Please design the side support for a drone's flight camera. One stands on each side of the camera, so we need 6,000 a year.

It stands upright between a floor and a roof 30 mm apart, both 2 mm thick. Each has two slots for it, 6.1 mm long and 1.6 mm wide, 17 mm between centres in the fore-and-aft direction. Take the point midway between the slots and midway between floor and roof as datum.

The camera turns about an M2 screw 1 mm behind the datum. A second M2 screw in its side, 7 mm above the first when the camera looks level, moves back as it tilts up. The camera must lock every 10 degrees from level to 80, and a crash must not shift it. With the support turned front to back, it should also lock at 10, 20 and 30 degrees.

The camera is light, with a body 26 mm high and 12 mm deep. Low cost matters most.

The slots call for sheet of 1.5 mm. Phenolic laminate would be cheapest, but the ratchet would crush in a crash, as the sum below shows. So the sheet is woven carbon and epoxy, plies at 0/90, and routing cuts outline and holes in one set-up.

Two tabs at top and two at bottom, 6 mm long, fill the slots with 0.1 mm of play and end flush with the outer faces. The edges between them are shoulders 30 mm apart, which floor and roof clamp. A 1.1 mm relief beside each tab lets the shoulder seat without a corner radius in the way.

The pivot is a 2.1 mm hole. Friction on the second screw could slip in a crash, so it gets a ratchet: twelve 2.1 mm holes on a 7 mm radius, every 10 degrees from -30 to 80. They lie 1.2 mm apart and merge into one arc, which narrows to 1.7 mm between notches, too tight for an M2 screw. The negative positions serve when the plate is turned round.

A knock of 100 N on the camera's top edge, 13 mm from the pivot, puts 100 x 13 / 7 = 186 N on the two lock screws, or 93 N a side. To slip, a screw must crush its way through a neck 0.3 mm too narrow in sheet of 1.5 mm, which is 0.45 mm² at about 206 MPa. Phenolic laminate gives way at about 170 MPa, woven carbon at about 500 MPa along its fibres. Askew to them carbon is weaker, and the screw presses on the neck's two edges about 60 degrees to either side of its path. At 10, 20, 70 and 80 degrees of tilt, one edge is thus pressed about 40 degrees off the fibres. So the lock should be tried with that knock in every notch before the first batch, those four first.

About 1.7 mm of sheet remains behind the last notch.

The model, in OpenSCAD:

```openscad
// Camera plate, drawn lying flat: from the datum, x runs to the rear and y up. The camera turns on an M2 screw in the round hole; a second screw locks its tilt in a notch of the ratchet above.

$fn = 96;

PLATE_T = 2;
CAMERA_T = 1.5;
RELIEF_D = 1.1;  // clears the inside corners of tabs and slots
STANDOFF_L = 30;
CAMERA_H = STANDOFF_L;  // between the shoulders, which top and bottom plate clamp
TAB_L = 6;
TAB_PITCH = 17;
TAB_R = 0.5;
CAMERA_WAIST = [10.5, 8];  // corner's x and radius
CAMERA_HIP = [8, 4];  // corner's y and radius
CAMERA_HOLE = 2.1;  // close fit on M2; the ratchet is 1.7 wide between its notches, so the screw can't pass
PIVOT_X = 1;  // behind the plate's middle; the camera's body clears floor and roof at every tilt
RATCHET_R = 7;  // from the pivot up to the lock screw
TILTS = [-30:10:80];  // notches; those under 0 give 10 to 30 degrees with the plates turned round and the camera 2 mm forward

// Corners on the right, followed by their mirror images on the left.
function both_sides(half) =
    concat(half, [for (i = [len(half) - 1:-1:0]) [-half[i][0], half[i][1], half[i][2]]]);

// Corners mirrored from +y to -y, in the same sense of rotation.
function flipped(corners) =
    [for (i = [len(corners) - 1:-1:0]) [corners[i][0], -corners[i][1], corners[i][2]]];

PIVOT = [PIVOT_X, 0];
NOTCHES = [for (tilt = TILTS) PIVOT + RATCHET_R * [sin(tilt), cos(tilt)]];

function xy(corner) = [corner[0], corner[1]];
function unit(v) = v / norm(v);

// Points of the arc that rounds corner p between its neighbours a and b.
function rounded(a, p, b, r) =
    let (
        u = unit(a - p),
        v = unit(b - p),
        half = acos(u * v) / 2,
        centre = p + unit(u + v) * r / sin(half),
        start = p + u * r / tan(half) - centre,
        from = atan2(start[1], start[0]),
        turn = (180 - 2 * half) * sign(cross(v, u)),
        steps = ceil(abs(turn) * $fn / 360)
    )
    [for (i = [0:steps]) let (t = from + turn * i / steps) centre + r * [cos(t), sin(t)]];

// The face inside corners [x, y, radius].
module outline(corners) {
    n = len(corners);
    polygon([
        for (i = [0:n - 1])
            let (p = xy(corners[i]), r = corners[i][2])
            each r == 0 ? [p] : rounded(xy(corners[(i + n - 1) % n]), p, xy(corners[(i + 1) % n]), r)
    ]);
}

tab_in = (TAB_PITCH - TAB_L) / 2;
tab_out = (TAB_PITCH + TAB_L) / 2;
shoulder = CAMERA_H / 2;
tab_end = CAMERA_H / 2 + PLATE_T;
upper = [
    [tab_out, CAMERA_HIP[0], CAMERA_HIP[1]],
    [tab_out, tab_end, TAB_R],
    [tab_in, tab_end, TAB_R],
    [tab_in, shoulder, 0],
];

module plate() {
    linear_extrude(CAMERA_T)
        difference() {
            outline(both_sides(concat(flipped(upper), [[CAMERA_WAIST[0], 0, CAMERA_WAIST[1]]], upper)));
            for (x = [-1, 1], y = [-1, 1])
                translate([x * (tab_in - RELIEF_D / 2), y * shoulder])
                    circle(d = RELIEF_D);
            for (p = concat([PIVOT], NOTCHES))
                translate(p)
                    circle(d = CAMERA_HOLE);
        }
}

plate();
```
